Needed, 400 a year: a fixed lid over the flat supply lead that coils round a water cannon's inlet. Take the lid's underside and the inlet's axis as datum. The inlet neck is 92 mm in diameter up to 9.5 mm above the datum, and has three drilled points 5.5 mm up, at 60, 180 and 300 degrees, for M4 screws. A rim of 161 mm inside and 165 mm outside turns a full circle below, its edge 0.5 mm under the datum. The lead's moulded inner end hangs from the lid at 0 degrees. Its round neck, 11 mm thick, rises at 52.5 mm radius, and its two M3 tapped holes lie at 51 mm radius, 13 degrees to either side. The lid must slide up the neck while the lead is laid in. Expect dust, drips and the light pull of the lead.

I turn this from 6061 tube: a thin disc with a hub. The disc is 165 mm across, to cover the rim, and 2 mm thick, since it carries only the lead.

The hub is 112 mm across and 9 mm high, which ends just below the top of the straight neck. It gives the three M4 set screws 9.25 mm of thread. Their points enter the drilled seats, so they fix height and angle together. The 93.5 mm bore leaves 0.75 mm all round for sliding over a painted neck.

The lead's neck needs an 11.5 mm slot. At 52.5 mm radius its inner edge falls at 46.75 mm, exactly on the bore, so I run the slot right into the bore instead of leaving a feather edge. It also breaks through the hub's outside. Two 3.4 mm holes beside it, through the hub's full height, hold the moulded end.

CAD program (build123d, mm):

```python
"""Coil lid. It stands still on the inlet, just clear of the rim that turns below it, and carries the coil's inner end."""

import math
from build123d import *

coil_d = 161
coil_wall = 2
coil_lid_t, coil_lid_bore, coil_hub_d, coil_hub_h = 2, 93.5, 112, 9
coil_set_d, coil_set_length, coil_set_z, coil_sets = 4, 12, 5.5, (60, 180, 300)
end_neck_d = 11
end_play = 0.5
inner_neck_r = 52.5
inner_screw = (51, 13)
clear = {3: 3.4, 4: 4.5, 5: 5.5, 6: 6.6, 8: 9}
DOWN = (Align.CENTER, Align.CENTER, Align.MAX)


def chamfered(points):
    """A contour of (diameter, z), in which a third number breaks that corner."""
    out = []
    for k, (d, z, *size) in enumerate(points):
        for other in (points[k - 1], points[(k + 1) % len(points)]) if size else ():
            share = size[0] / math.hypot((other[0] - d) / 2, other[1] - z)
            out.append((d + (other[0] - d) * share, z + (other[1] - z) * share))
        out += [] if size else [(d, z)]
    return out


def turn(points, plane=Plane.XY, mode=Mode.ADD):
    """Revolves a contour about the plane's normal."""
    with BuildSketch(Plane(plane.origin, plane.x_dir, -plane.y_dir)) as section:
        with BuildLine():
            Polyline([(d / 2, z) for d, z in chamfered(points)], close=True)
        make_face()
    revolve(section.sketch, Axis(plane.origin, plane.z_dir), mode=mode)


def hole(d, depth):
    Cylinder(d / 2, depth, align=DOWN, mode=Mode.SUBTRACT)


def facing(origin, normal, along=None):
    return Plane(origin=origin, x_dir=along, z_dir=normal)


def polar(r, angle):
    return r * math.cos(math.radians(angle)), r * math.sin(math.radians(angle))


def radial(r, z, angles):
    """Planes that face outward from the axis."""
    return [facing((*polar(r, angle), z), (*polar(1, angle), 0)) for angle in angles]


rim_d = coil_d + 2 * coil_wall
coil_lid_outside = [(coil_lid_bore, 0), (rim_d, 0, 0.3), (rim_d, coil_lid_t, 0.3), (coil_hub_d, coil_lid_t), (coil_hub_d, coil_hub_h, 0.5), (coil_lid_bore, coil_hub_h)]
coil_lid_inside = [(coil_lid_bore + 1, 0), (coil_lid_bore, 0.5), (coil_lid_bore, coil_hub_h)]
coil_set_planes = radial(coil_hub_d / 2, coil_set_z, coil_sets)
inner_screws = [polar(inner_screw[0], s * inner_screw[1]) for s in (1, -1)]

with BuildPart() as part:
    turn([*coil_lid_outside[1:-1], *coil_lid_inside[::-1]])
    with BuildSketch():
        with Locations((inner_neck_r / 2, 0)):
            SlotCenterToCenter(inner_neck_r, end_neck_d + end_play)
    extrude(amount=coil_hub_h, mode=Mode.SUBTRACT)
    with Locations(*[(x, y, coil_hub_h) for x, y in inner_screws]):
        hole(clear[3], coil_hub_h)
    with Locations(*coil_set_planes):
        hole(coil_set_d, coil_set_length)

result = part.part
```
